- Spine of a 900 g folding camera drone; 50,000 a year. Millimetres: x from the centre line, y tailward from the rotors' middle, z from the feet.
- Meets the roof at z 80.5 and the belly at z 59. Half width 44.5 at y −66 to −47, 30.5 at y −35 to 77.5; tail at y 84.
- Roof screws (±31, −88), (±22.5, −38.5).
- Belly screws (±22, 14), (±19, −56.5), (±17, 73), in bosses down to z 52.2. Nose cover screws (±27.3, −100), into the floor.
- Battery, 58 wide, y −32 to 82.5, drops in to z 60.4. Its side barbs, 10 wide at y 25.5, hook at z 77.4. Its plug, 15 × 4.6, comes up through the floor at (0, 25.5).
- Front hinge shafts at (±34, −52), screwed to the floor at (±33.6, −61.6), (±25.9, −46.9); their arms sweep 112° above z 65.
- Rear hinge carriers hang at z 51.5 from screws at (±13.9, 42.1), (±22.3, 59.4), (±19.3, 39.5).
- Camera dampers at (±14, −114) and (±14, −75). Posts at (±5, −75), down to z 49.5, catch the camera if one tears.
- Circuit boards hang below: screws (±14.5, −29.3), (±14.5, 25.3), board top z 52.6; (±14.5, −37), (±14.5, 33), board top z 45.5. A third stands above the floor: screws (±21.5, −93.5), (±21.5, −61.5), underside z 65.3.
- Cables pass through the floor: the front arms' in 7 mm holes at (±19, −49.5), the camera's with their plugs in a slot 12 × 6 at (0, −103), the third board's in a slot 20 × 4 at (0, −54.5).
- Worst load: 18 N upward at one rotor, (±137.5, ±108).

Almost everything hangs on this part, and a landing puts 18 N × 134 mm = 2.4 N·m into one rear carrier. I mould it in glass-filled nylon as an open tray with a 1.2 mm floor and walls of about the same.

Two beams under the floor, 2.2 mm thick and 7 mm deep, run from side to side at y 42.1 and 59.4, in line with two of each carrier's three screws. The front one thins to under 3 mm at its ends, where the rear hinge barrels pass beneath it. In flight, the moments of left and right meet in them. Two low ribs stiffen the floor under the battery, and a bulkhead closes the battery's bay in front.

The floor runs on as a tongue to y −118, because the front dampers lie ahead of the tray. The walls are notched from the rim down where the arms swing, so the mould needs no slide there. Only the two latch windows need slides.

Screw bosses are 4 mm across. Of the four towers for the roof, one locates, one is slotted and two are open, so that shrinkage may scatter.

CAD program (CadQuery, mm):

```python
"""Middle frame."""

import math
import cadquery as cq

WALL = 1.2
PILOT = 1.6
BOSS = 4.0
COVE, RIB_COVE, SHUT_OFF = WALL / 2, 0.4, 3  # radii of inside corners and of ribs' roots; the lean of notches in which a mould's halves meet
ROTOR_X, ROTOR_Y = 137.5, 108
SEAM = 80.5
FLOOR = 59
FLOOR_TOP = FLOOR + WALL
NOSE_JOINT, BAY_FRONT = -106, -32
SHOULDER_Y, WAIST, WAIST_Y, TAIL = (-66, -47), 30.5, (-35, 77.5), (25, 84)  # plan behind the nose
HULL = [(FLOOR, (17, -119), (34.3, -110.5), 42.2), (63.5, (18.5, -126.5), (37.3, -112.5), 43.9), (69, (19.2, -127.6), (40.2, -112.8), 44.2), (SEAM, (19.5, -128), (41, -113), 44.5)]
NOSE_SCREW = (27.3, -100)
COVER_SCREWS, TOWER_HEAD, SPIGOT = [(31, -88), (22.5, -38.5)], 2.2, 0.8
SHELL_SCREWS, SHELL_JOINT = [(22, 14), (19, -56.5), (17, 73)], 53
TOWER_D, HEAD_D, SCREW_D, SEAT_D, OPEN_D = 6.4, 4.5, 2.6, BOSS + 0.2, BOSS + 0.8  # holes to ISO 273 coarse; a seat that locates its boss, and one that leaves it room to shrink
DAMPERS = [(14, -114), (14, -75)]
TONGUE, PLUG_SLOT = (18, -117.8), (12, 6, -103)  # the floor's tongue under the nose, and the way of the gimbal's plugs
CATCH_AT, CATCH_TIP = (5, -75), 49.5  # two posts that catch the gimbal's plate if a damper tears
LOOM_HOLE, LOOM_D, RIBBON_SLOT = (19, -49.5), 7, (20, 4, -54.5)  # the slot passes the nose board's ribbon and its supply plug
FLOOR_WINDOWS = [(6, -15), (6, 5)]  # under the battery
ESC_Z, ESC_T, ESC_SCREWS = 51, 1.6, [(14.5, -29.3), (14.5, 25.3)]
MAIN_Z, MAIN_T, MAIN_SCREWS = 44.3, 1.2, [(14.5, -37), (14.5, 33)]
NOSE_BOARD_Z, NOSE_BOARD_SCREWS = 65.3, [(21.5, -93.5), (21.5, -61.5)]
CELL_Y = 25.5
PLUG_Y = CELL_Y
PLUG = (15, 4.6)
LATCH_Y = CELL_Y
LATCH_W = 10
LATCH_Z = 72
CATCH_Z = 77.4
PIVOT, FRONT_FOLD = (34, -52), 112
HIP = (54.5, 33, 49.5)
HIP_SKEW = 26
BARREL_D = 14
FLANGE_T = 1.5
EAR_R = 9.6
EAR_ANGLE = 60
HIP_RIB = 2.2
HIP_EAR_Y, HIP_EAR_Z, HIP_EAR_T, HIP_END, ROOT_FACE = 9.6, 37, 4, 40.3, 5
HIP_HOLES = [(HIP_EAR_Y, HIP_EAR_Z), (-HIP_EAR_Y, HIP_EAR_Z), (HIP_EAR_Y, HIP_EAR_Z - 6)]  # two screws on the forward side, which thrust and landing pull on
FRONT_SWEEP = math.degrees(math.atan2(-ROTOR_Y - PIVOT[1], ROTOR_X - PIVOT[0]))
NECK_Z = 65
DAMPER_HOLE = 4.2


def tan(degrees):
    return math.tan(math.radians(degrees))


def polar(r, degrees):
    return r * math.cos(math.radians(degrees)), r * math.sin(math.radians(degrees))


def pairs(points):
    """Each point and its twin on the left."""
    return [(side * x, y) for x, y in points for side in (1, -1)]


def both(half):
    """A whole outline from its right half."""
    return half + [(-x, y) for x, y in reversed(half)]


def around(points):
    """Each corner of an outline, with the directions to its neighbours."""
    p = [cq.Vector(*point) for point in points]
    return [(b, (a - b).normalized(), (c - b).normalized()) for a, b, c in zip(p[-1:] + p[:-1], p, p[1:] + p[:1])]


def inset(points, by):
    """An anticlockwise outline, moved inward."""
    moved = [b + (u + v) * (by / v.cross(u).z) for b, u, v in around(points)]
    return [(p.x, p.y) for p in moved]


def outline(points, r=0, plane="XY", z=0):
    """A closed wire through the points; r rounds all corners, or lists a radius for each."""
    radii = r if isinstance(r, list) else [r] * len(points)
    wire = cq.Workplane(plane).workplane(offset=z)
    for i, ((b, u, v), radius) in enumerate(zip(around(points), radii)):
        half = math.acos(u.dot(v)) / 2
        reach = radius / math.tan(half)
        start, end = b + u * reach, b + v * reach
        wire = wire.lineTo(start.x, start.y) if i else wire.moveTo(start.x, start.y)
        if radius:
            middle = b + (u + v).normalized() * (radius / math.sin(half) - radius)
            wire = wire.threePointArc((middle.x, middle.y), (end.x, end.y))
    return wire.close()


def stack(levels, r=0, plane="XY"):
    """A solid through (height, outline) levels."""
    wires = [outline(points, r, plane, z).val() for z, points in levels]
    return cq.Workplane(obj=cq.Solid.makeLoft(wires, True))


def prism(points, root, tip, draft=1, plane="XY"):
    """The outline at its root, narrowing toward its tip by the draft."""
    return stack([(root, points), (tip, inset(points, abs(tip - root) * tan(draft)))], 0, plane)


def block(x0, x1, y0, y1, root, tip, draft=1, plane="XY"):
    return prism([(x0, y0), (x1, y0), (x1, y1), (x0, y1)], root, tip, draft, plane)


def posts(points, d, tip, root, draft=0.6):
    """Bosses, or the pins of holes: d at the tip, wider toward the root by the draft."""
    long = abs(root - tip)
    cone = cq.Solid.makeCone(d / 2, d / 2 + long * tan(draft), long, cq.Vector(0, 0, tip), cq.Vector(0, 0, math.copysign(1, root - tip)))
    return cq.Workplane().pushPoints(points).eachpoint(lambda loc: cone.moved(loc), True)


def pilots(points, mouth, end):
    """Deep, tapered holes for tapping screws."""
    return posts(points, PILOT + 0.08 - 2 * abs(end - mouth) * tan(0.7), end, mouth, 0.7)


HIP_AXIS = cq.Vector(*polar(1, -HIP_SKEW))
REAR_SHAFT = cq.Plane(cq.Vector(*HIP) - HIP_AXIS * (ROOT_FACE - FLANGE_T), (0, 0, -1), HIP_AXIS * -1)
EAR_DIRECTIONS = [polar(EAR_R, FRONT_SWEEP + FRONT_FOLD / 2 + 180 + a) for a in (EAR_ANGLE, -EAR_ANGLE)]
EAR_SPOTS = [(PIVOT[0] + x, PIVOT[1] + y) for x, y in EAR_DIRECTIONS]
HIP_SPOTS = [REAR_SHAFT.toWorldCoords((0, y, z)).toTuple()[:2] for y, z in HIP_HOLES]


def hull_plan(z, nose, corner, shoulder):
    lean = (SEAM - z) * tan(1)
    return both([nose, corner, (shoulder, SHOULDER_Y[0]), (shoulder, SHOULDER_Y[1] - lean), (WAIST - lean, WAIST_Y[0] - lean), (WAIST - lean, WAIST_Y[1] - lean), (TAIL[0] - lean, TAIL[1] - lean)])


def hull(depth=0):
    """The skin between floor and seam; at depth 1 the room inside it."""
    rise = (WALL, 0.7, 0, 1)
    return stack([(row[0] + depth * up, inset(hull_plan(*row), 1.25 * depth)) for row, up in zip(HULL, rise)], 4 - depth)


def frame_body(depth=0):
    return hull(depth).intersect(block(-60, 60, NOSE_JOINT + WALL * depth - 0.03, 100, SEAM + 3, FLOOR - 1, draft=0.6))


def floor_rib(start, end, thick, tip):
    """A rib under the floor, from one point of the plan to another, with its root rounded."""
    run, half = cq.Vector(*end) - cq.Vector(*start), thick / 2
    section = both([(half - (FLOOR - tip) * tan(0.6), tip), (half, FLOOR), (half + 2 * RIB_COVE, FLOOR), (half + 2 * RIB_COVE, FLOOR + 0.4)])
    across = cq.Plane((*start, 0), cq.Vector(0, 0, 1).cross(run), run)
    along = cq.Plane((*start, 0), run, (0, 0, 1))
    rib = outline(section, [0, RIB_COVE, 0, 0, 0, 0, RIB_COVE, 0], across).extrude(run.Length)
    return rib.intersect(block(0, run.Length, -3, 3, FLOOR + 0.5, tip - 1, draft=0.6, plane=along))


def below_seam(edge):
    return edge.Center().z < SEAM


blind = FLOOR + 0.2
bosses = [(pairs(ESC_SCREWS), ESC_Z + ESC_T, blind), (pairs(MAIN_SCREWS), MAIN_Z + MAIN_T, MAIN_Z + 7.5), (pairs(SHELL_SCREWS), SHELL_JOINT - SPIGOT, blind), (pairs(HIP_SPOTS), HIP[2] + HIP_EAR_T / 2, blind),
          (pairs(NOSE_BOARD_SCREWS), NOSE_BOARD_Z, FLOOR + 0.9), (pairs([CATCH_AT]), CATCH_TIP, CATCH_TIP + 7), (pairs(EAR_SPOTS + [NOSE_SCREW]), FLOOR - 3.8, FLOOR_TOP)]  # places, tip, end of the pilot hole
bulkhead = block(-40, 40, BAY_FRONT - 1.4, BAY_FRONT + 0.05, FLOOR, SEAM + 2, draft=0.55)
ribs = [floor_rib((2.4 - WAIST, y), (WAIST - 2.4, y), HIP_RIB, HIP[2] + HIP_EAR_T / 2 + 0.3) for _, y in HIP_SPOTS[:2]]  # beams from hip to hip
ribs += [floor_rib((x, BAY_FRONT), (x, HIP_SPOTS[1][1]), 0.9, FLOOR - 2.5) for x in (WAIST - 3.4, 3.4 - WAIST)]  # under the battery
barrels = cq.Workplane(REAR_SHAFT).workplane(offset=10).circle((BARREL_D + 1) / 2).extrude(HIP_END + 0.3 - 10).mirror("YZ", union=True)

# the skin, with a room on each side of the bulkhead; the rooms' rounded edges are the inside corners
rooms = frame_body(1).cut(bulkhead)
front_room = rooms.solids("<Y").faces("<Z or <Y or >Y").edges().filter(below_seam).fillet(COVE)
rear_room = rooms.solids(">Y").faces("<Z or <Y").edges().filter(below_seam).fillet(COVE)
frame = frame_body().cut(front_room.add(rear_room))

# openings from the rim down: behind the nose, and where the front arms swing
swing = [(38, -65), (52, -70), (52, -33), (33.5, -33), (29.6, -37.2), (29.6, -42)]
frame = frame.cut(block(-31, 31, NOSE_JOINT - 5, NOSE_JOINT + 2.5, FLOOR_TOP, SEAM + 2, draft=-SHUT_OFF))
frame = frame.cut(prism(swing, NECK_Z - 0.4, SEAM + 2, draft=-SHUT_OFF).mirror("YZ", union=True))

tongue = (
    cq.Workplane(origin=(0, 0, FLOOR))
    .polyline(both([TONGUE, (TONGUE[0] + 1, NOSE_JOINT + 2)]))
    .close()
    .extrude(WALL)
    .edges("|Z")
    .edges("<Y")
    .fillet(3.6)
)
frame = frame.union(tongue)

added = posts(pairs(COVER_SCREWS), TOWER_D, SEAM, FLOOR + 0.6)  # towers up to the top cover
for spots, tip, _ in bosses:
    added.add(posts(spots, BOSS, tip, FLOOR + 0.6))
for rib in ribs:
    added.add(rib.cut(barrels))
pad = REAR_SHAFT.toWorldCoords((-BARREL_D / 2 - 0.27, 0, 27.5))
added.add(posts(pairs([(pad.x, pad.y)]), 4, pad.z, FLOOR + 0.6))  # pads on which the hips bear
frame = frame.union(added)

# In each screw tower: room for the head, the screw's hole, and a seat for the boss that it draws down.
# On the right, the first seat locates and the second, a slot toward it, clocks; all others are open.
datum, clock = COVER_SCREWS
under_head = SEAM - TOWER_HEAD
bores = posts(pairs(COVER_SCREWS), HEAD_D, under_head, FLOOR)
bores.add(cq.Workplane(origin=(0, 0, under_head)).pushPoints(pairs(COVER_SCREWS)).circle(SCREW_D / 2).extrude(TOWER_HEAD - SPIGOT))
bores.add(
    cq.Workplane(origin=(0, 0, SEAM))
    .pushPoints([datum])
    .circle(SEAT_D / 2)
    .pushPoints([(-x, y) for x, y in COVER_SCREWS])
    .circle(OPEN_D / 2)
    .extrude(-SPIGOT)
)
bores.add(
    cq.Workplane(cq.Plane((*clock, SEAM), cq.Vector(*datum) - cq.Vector(*clock), (0, 0, 1)))
    .slot2D(OPEN_D, SEAT_D)
    .extrude(-SPIGOT)
)
for spots, tip, end in bosses:
    bores.add(pilots(spots, tip, end))
frame = frame.cut(bores)
frame = frame.cut(posts(pairs(MAIN_SCREWS), 2.1, MAIN_Z + 8.7, FLOOR_TOP, 1))  # the long bosses are cored from above

floor_holes = (
    cq.Workplane(origin=(0, 0, FLOOR))
    .pushPoints(pairs(DAMPERS))
    .circle(DAMPER_HOLE / 2)
    .pushPoints(pairs([LOOM_HOLE]))
    .circle(LOOM_D / 2)
    .pushPoints([(0, PLUG_SLOT[2])])
    .slot2D(*PLUG_SLOT[:2])
    .pushPoints([(0, RIBBON_SLOT[2])])
    .slot2D(*RIBBON_SLOT[:2])
    .extrude(WALL)
)
plug_hole = cq.Workplane(origin=(0, PLUG_Y, FLOOR)).rect(PLUG[0] + 0.6, PLUG[1] + 0.6).extrude(WALL).edges("|Z").fillet(0.5)
windows = cq.Workplane(origin=(0, 0, FLOOR)).pushPoints(pairs(FLOOR_WINDOWS)).rect(9, 16).extrude(WALL).edges("|Z").fillet(2)
frame = frame.cut(floor_holes).cut(plug_hole).cut(windows)

# latch windows, through both side walls
latch_bottom, latch_top = LATCH_Z - 0.3, CATCH_Z + 0.15
frame = frame.cut(cq.Workplane(origin=(0, LATCH_Y, (latch_bottom + latch_top) / 2)).box(2 * (WAIST + 3), LATCH_W + 0.6, latch_top - latch_bottom))

result = frame
```
